We need the lower half of a folding propeller's hub. Datum: the top face of the motor, on its axis.

Below is a 31.98 mm bore with a bearing's outer ring 3 mm down, which this piece must hold in. A screw head on a 19 mm washer stands in the middle, up to 2.8 mm above the datum. The motor has M6 threads at x = ±28 and M5 threads at y = ±24. At x = ±28 each blade turns on an 11.95 mm steel sleeve round the M6 screw. Its root is 46 mm wide with a round end, lies on a 32 mm washer, and must stop after 90 degrees either way. A top plate closes the hub and needs a gap of 12.3 mm. Each sleeve's lower end pushes outward with 1.8 kN at full speed. Make 1,600 a year, for use in rain.

I mill seat and spacers as one piece of 6061-T6. The plate is an oval of 88 x 60 mm, 6 mm thick, just long enough for the washers.

Two posts of 10 mm stand at y = ±24 and are 12.3 mm high. They carry the top plate and let the M5 screws through. They also stop the blades: a blade folded by 90 degrees has its flank 28 - 23 = 5 mm from the middle, which is the post's radius.

Each sleeve sits in a 12 mm pocket, 2.5 mm deep. The 1.8 kN on 30 mm2 is about 60 MPa, and the screw is spared the shear.

Underneath, a ring of 31.9 mm reaches down 3 mm, centres the hub and shuts the bearing in. It is bored to 27 mm and 6.5 mm deep, which clears the screw head by 0.7 mm.

CAD program (build123d, mm):

```python
"""Blade seat. Its posts carry the top plate and stop the blades; its ring underneath centres it and shuts the bearings in."""

import math
from build123d import *

CLEAR = {3: 3.4, 4: 4.5, 5: 5.5, 6: 6.6}
MOTOR_TOP = 50
BEARING_D, BEARING_W, BEARING_ZS = 32, 9, (18, 38)  # 6002-2RS, sealed: 15 x 32 x 9
BEARING_TOP = BEARING_ZS[1] + BEARING_W
PIVOT_R, POST_R, POST_D, SLEEVE_D, SLEEVE_SUNK = 28, 24, 10, 12, 2.5
HUB_OVAL = (88, 60)
SEAT_T = 6
ROOT_T = 10
WASHER_T = 1
BLADE_PLAY = 0.3
HUB_GAP = ROOT_T + 2 * WASHER_T + BLADE_PLAY
UP, DOWN = (0, 0, 1), (0, 0, -1)
HANGING = (Align.CENTER, Align.CENTER, Align.MAX)
STANDING = (Align.CENTER, Align.CENTER, Align.MIN)


def drill(points, out, d, depth, point=False, lead=0.0):
    """Holes from a face that looks along out, with the drill's point or a lead-in."""
    mouths = [Plane(p, z_dir=out) for p in points]
    with Locations(*mouths):
        Cylinder(d / 2, depth, align=HANGING, mode=Mode.SUBTRACT)
        if lead:
            Cone(d / 2, d / 2 + lead, lead, align=HANGING, mode=Mode.SUBTRACT)
    if point:
        with Locations(*[m.offset(-depth) for m in mouths]):
            Cone(0, d / 2, d / 2 * math.tan(math.radians(20)), align=HANGING, mode=Mode.SUBTRACT)


pivots, posts = [(s * PIVOT_R, 0) for s in (1, -1)], [(0, s * POST_R) for s in (1, -1)]
with BuildPart() as seat:
    with BuildSketch():
        SlotOverall(*HUB_OVAL)
    extrude(amount=SEAT_T)
    with Locations(*posts):
        Cylinder(POST_D / 2, SEAT_T + HUB_GAP, align=STANDING)
    Cylinder(BEARING_D / 2 - 0.05, MOTOR_TOP - BEARING_TOP, align=HANGING)
    drill([(0, 0, BEARING_TOP - MOTOR_TOP)], DOWN, 27, 6.5)
    drill([(*p, SEAT_T) for p in pivots], UP, SLEEVE_D, SLEEVE_SUNK)
    drill([(*p, SEAT_T) for p in pivots], UP, CLEAR[6], SEAT_T)
    drill([(*p, SEAT_T + HUB_GAP) for p in posts], UP, CLEAR[5], SEAT_T + HUB_GAP)

result = seat.part
```
